Please design the front corner column of the robot's cabinet. It stands on the deck and carries a head plate 652 mm higher; each is held by one M6 screw on the column's axis.

Two shelves hook on to its inner side with M5 screws, 47 and 401 above the deck. A sheet brace lies on its outer side, with M5 screws at 86, 246, 406 and 566. Shelf and brace faces are 20 mm apart, and all these screws are on the column's centreline. They reach up to 6.5 mm into it.

A 15 kg load may stand at the front of either shelf, so each column takes up to 75 N per shelf. The brace deals with sideways push. The same piece should serve left and right. Dry indoor air, 4,000 a year.

The load hardly matters: 150 N on about 300 mm² is 0.5 MPa. What sets the section is the threads, eight of them in one bar. A 20 mm square extrusion in 6063-T6 fills the space between shelf and brace and is sawn to 652.

Its centre bore is 5 mm, the tapping size for M6, so the ends need only a tap, 18 deep. From a side face to that bore there are 7.5 mm of solid metal, enough for screws that reach in 6.5. Four square voids of 4.5 near the corners take out about a fifth of the metal and stay 1 mm clear of the M5 side holes.

Shelf threads are on one face and brace threads on the opposite one, so half a turn makes a right column a left one. All are drilled and tapped in a jig.

All six side holes are drilled 10 deep, which ends in the bore, with 7 of full thread. The upper shelf hole and the third brace hole are only 5 mm apart in height. Drilled 14 deep, across the bore and 1.5 mm into the far wall, they would leave 0.4 mm between each drilled hole and the other's thread.

CAD program (build123d, mm):

```python
"""Front upright. Its z counts from the ground, so the top of the deck is at 252."""

from build123d import *

DECK_Z, DECK_T = 247, 5
DECK_TOP = DECK_Z + DECK_T
TAP_DRILL = {3: 2.5, 4: 3.3, 5: 4.2, 6: 5, 8: 6.8, 10: 8.5}
UPRIGHT = 20
HEAD_Z = 904
UPRIGHT_THREAD = 18
UPRIGHT_VOID, UPRIGHT_VOID_AT = 4.5, 5.75
UPRIGHT_TAP, UPRIGHT_DRILL = 7, 10  # side holes: full thread, and drilled depth, which ends in the bore
SHELF_Z = (275.5, 629.5)
EAR_RISE = 23.5
BRACE_Z = (338, 498, 658, 818)


def facing(x, y, z, way, across=None):
    """The plane through a point whose z points the given way."""
    return Plane((x, y, z), x_dir=across or ((0, 1, 0) if way[0] else (1, 0, 0)), z_dir=way)


DOWN = (0, 0, -1)
LEFT = (-1, 0, 0)


def discs(plane, points, d, depth, mode=Mode.ADD):
    """Round pads that rise from a plane, or go behind it if depth is negative."""
    with BuildSketch(plane) as s:
        with Locations(*points):
            Circle(d / 2)
    extrude(s.sketch, amount=depth, mode=mode)


def holes(plane, points, d, depth):
    """Holes that go in behind a plane."""
    discs(plane, points, d, -depth, Mode.SUBTRACT)


def tapped(plane, points, size, deep, drilled):
    holes(plane, points, size, deep)
    holes(plane, points, TAP_DRILL[size], drilled)


def upright_section():
    with BuildSketch(Plane.XY.offset(DECK_TOP)) as s:
        RectangleRounded(UPRIGHT, UPRIGHT, 1)
        Circle(TAP_DRILL[6] / 2, mode=Mode.SUBTRACT)
        with GridLocations(2 * UPRIGHT_VOID_AT, 2 * UPRIGHT_VOID_AT, 2, 2):
            RectangleRounded(UPRIGHT_VOID, UPRIGHT_VOID, 1, mode=Mode.SUBTRACT)
    return s.sketch


def upright_bar():
    """The extrusion on the right, with its end threads and those for the shelves."""
    extrude(upright_section(), amount=HEAD_Z - DECK_TOP)
    for end in (facing(0, 0, DECK_TOP, DOWN), Plane.XY.offset(HEAD_Z)):
        holes(end, [(0, 0)], 6, UPRIGHT_THREAD)
    for z in SHELF_Z:
        tapped(facing(-UPRIGHT / 2, 0, z + EAR_RISE, LEFT), [(0, 0)], 5, UPRIGHT_TAP, UPRIGHT_DRILL)


with BuildPart() as p:
    upright_bar()
    tapped(Plane.YZ.offset(UPRIGHT / 2), [(0, z) for z in BRACE_Z], 5, UPRIGHT_TAP, UPRIGHT_DRILL)

result = p.part
```
